- Fastens an upright beam tube to the top of a laser cutting head. The tube slides inside a wider one as the head rises and falls.
- Head: a flat top with four M5 threads at 82 × 82 centres around the beam's axis.
- Tube: aluminium, 46 outside and 40 inside, standing on this part, on the same axis.
- The beam passes down the middle, and nothing may narrow the tube's 40 mm bore.
- Clean purge air fills the tube and shouldn't leak out at the joint.
- The head accelerates at up to 25 m/s²; the tube weighs less than 0.3 kg.
- One for each machine, 40 a year.

With so light a tube, the forces are negligible. The flange only has to hold it square and close the joint. A 5 mm plate is stiff enough to lie flat between four screws, and thick enough to weld without much warping.

It is 104 square with 8 mm corner radii, which leaves 11 mm from each screw's centre to the edge. The 5.5 mm holes give the M5 screws a little play for centring the tube on the beam.

The bore is 40, the same as the tube's. The tube's full 3 mm wall therefore stands on the plate, and the weld goes round the outside where it can't intrude on the beam.

I cut it by laser from 6061-T6, like the tube. The two are anodised black after welding, so that stray light is absorbed.

CAD program (OpenSCAD, mm):

```openscad
// Head flange.

$fn = 96;

SIDES = [-1, 1];
PORT_BOLTS = 82;
PORT_FLANGE = [104, 5];  // side, thickness
PORT_CORNER = 8;
INNER_TUBE = [46, 3];    // outside diameter, wall
CLEARANCE = 5.5;         // M5

bore = INNER_TUBE[0] - 2 * INNER_TUBE[1];

module corners(a, b) {
    for (i = SIDES, j = SIDES)
        translate([i * a / 2, j * b / 2])
            children();
}

module port_flange() {
    difference() {
        offset(r = PORT_CORNER)
            square(PORT_FLANGE[0] - 2 * PORT_CORNER, center = true);
        corners(PORT_BOLTS, PORT_BOLTS)
            circle(d = CLEARANCE);
    }
}

linear_extrude(height = PORT_FLANGE[1])
    difference() {
        port_flange();
        circle(d = bore);
    }
```
